We need a hand-set throttle screw for the end cushion of an air cylinder. It meters air that arrives through a 1.5 mm bleed hole, and the fitter should have several turns of useful range.

Depths count from the face where a retaining ring stops the screw. From 0 to 10 mm the hole is 5 mm in diameter, from 10 to 18 mm it is tapped M4 x 0.5, then a 3.5 mm chamber runs to a sharp 2.5 mm seat at 25 mm. The 2.5 mm hole goes on for at least 3.5 mm. The ring's opening is 3.8 mm and a screwdriver must reach through it. A 3.2 x 1 O-ring seals the screw in the 5 mm part, also when it is fully open, and its friction holds the setting.

Air is at 8 bar, up to about 17 in the cushion, -10 to 60 °C. Each cylinder has two, so 6,000 a year.

Fine control asks for a slender cone. Mine tapers from 3 to 1.8 mm over 5 mm. One turn moves it 0.5 mm and changes its diameter at the seat by 0.12 mm, so the first turn opens about 0.46 mm². After roughly four turns the gap equals the bleed hole's 1.77 mm², and further opening does little.

It is turned from C360 brass, which cuts a clean small thread and doesn't rust in damp air. The whole needle is 23.5 mm long. Its 4.9 mm head guides it in the 5 mm hole and is too big for the ring. The O-ring's groove is 3.4 mm in diameter, which squeezes the 1 mm cord to 0.8 mm.

With the head against the ring, the O-ring is still 2 mm inside the hole and about 2 mm of thread is engaged, so it can neither leak nor fly out. A slot 1 mm wide and 1.2 mm deep takes the screwdriver.

CAD program (build123d, mm):

```python
"""Cushion needle."""

from build123d import *

NEEDLE_THREAD = 4
NEEDLE_L = 23.5
NEEDLE_HEAD_D, NEEDLE_HEAD_L = 4.9, 5
NEEDLE_GROOVE_D, NEEDLE_GROOVE_Z, NEEDLE_GROOVE_W = 3.4, -2.2, 1.4  # O-ring 3.2 x 1
NEEDLE_RELIEF_D, NEEDLE_RELIEF_W, NEEDLE_THREAD_END = 3.2, 1, -12.5
NEEDLE_STEM_D, NEEDLE_TIP_D, NEEDLE_CONE_L = 3, 1.8, 5
NEEDLE_SLOT_W, NEEDLE_SLOT_DEEP = 1, 1.2
HANG = (Align.CENTER, Align.CENTER, Align.MAX)


def outline(corners, mode=Mode.ADD):
    """A polygon through (x, y) or (x, y, corner radius), in the open sketch."""
    with BuildSketch(mode=Mode.PRIVATE) as shape:
        with BuildLine():
            Polyline([c[:2] for c in corners], close=True)
        make_face()
        for x, y, radius in (c for c in corners if len(c) > 2):
            fillet(shape.vertices().sort_by_distance((x, y, 0))[0], radius)
    face = shape.sketch.face()
    add(face if face.normal_at().Z > 0 else -face, mode=mode)


def turned(profile):
    """A body of revolution about z through (radius, z)."""
    with BuildSketch(Plane.XZ) as section:
        outline(profile)
    revolve(section.sketch, Axis.Z)


head, groove, relief, thread, stem = (d / 2 for d in (NEEDLE_HEAD_D, NEEDLE_GROOVE_D, NEEDLE_RELIEF_D, NEEDLE_THREAD, NEEDLE_STEM_D))
groove_end, relief_end = NEEDLE_GROOVE_Z - NEEDLE_GROOVE_W, -NEEDLE_HEAD_L - NEEDLE_RELIEF_W
with BuildPart() as needle:
    turned([(0, 0), (head, 0), (head, NEEDLE_GROOVE_Z), (groove, NEEDLE_GROOVE_Z), (groove, groove_end), (head, groove_end),
            (head, 0.3 - NEEDLE_HEAD_L), (head - 0.3, -NEEDLE_HEAD_L), (relief, -NEEDLE_HEAD_L), (relief, relief_end), (thread, relief_end),
            (thread, NEEDLE_THREAD_END + thread - stem), (stem, NEEDLE_THREAD_END), (stem, NEEDLE_CONE_L - NEEDLE_L),
            (NEEDLE_TIP_D / 2, -NEEDLE_L), (0, -NEEDLE_L)])
    Box(2 * NEEDLE_HEAD_D, NEEDLE_SLOT_W, NEEDLE_SLOT_DEEP, align=HANG, mode=Mode.SUBTRACT)

result = needle.part
```
